An 18 W LED board in a ceiling light has to pass its heat to the flat floor of a painted steel pan, and this part fills the space between them. From the common centre, the board is 152 mm across with a 64 mm hole, and six M3 screws on a 58 mm radius, at 30 degrees and every 60 degrees on, clamp it to the pan, whose floor is flat out to 79 mm. The board's back carries bare copper vias that must not touch the pan, and neither surface is perfectly flat. One goes into each of 50,000 lights a year.

Paint, solder and slight waviness would leave air between board and pan, so the filler must be soft, insulating and able to conduct heat. Filled silicone sheet does all three, and is die-cut in one stroke.

The pad covers the whole board, 152 mm outside and 64 mm inside, so every via is insulated and all the area carries heat. Six 3.4 mm holes clear the screws.

At 0.5 mm it can even out small gaps and still adds little resistance. With a conductivity of about 1.5 W/m K, 18 W over 0.0149 m² gives 18 × 0.0005 / (1.5 × 0.0149) = 0.4 K on average. Heat is concentrated under the LEDs, so the local rise is higher.

The model, in OpenSCAD:

```openscad
// Thermal pad.

$fn = 96;

M3 = 3.4;
LED_SCREWS_R = 58;
LED_SCREWS_START = 30;
LED_SCREWS_COUNT = 6;
LED_BOARD_R = 76;
LED_BOARD_HOLE_R = 32;
PAD_T = 0.5;

module led_screws() {
    for (i = [0 : LED_SCREWS_COUNT - 1])
        rotate(LED_SCREWS_START + i * 360 / LED_SCREWS_COUNT)
            translate([LED_SCREWS_R, 0])
                circle(d = M3);
}

linear_extrude(height = PAD_T)
    difference() {
        circle(r = LED_BOARD_R, $fn = 360);
        circle(r = LED_BOARD_HOLE_R, $fn = 360);
        led_screws();
    }
```
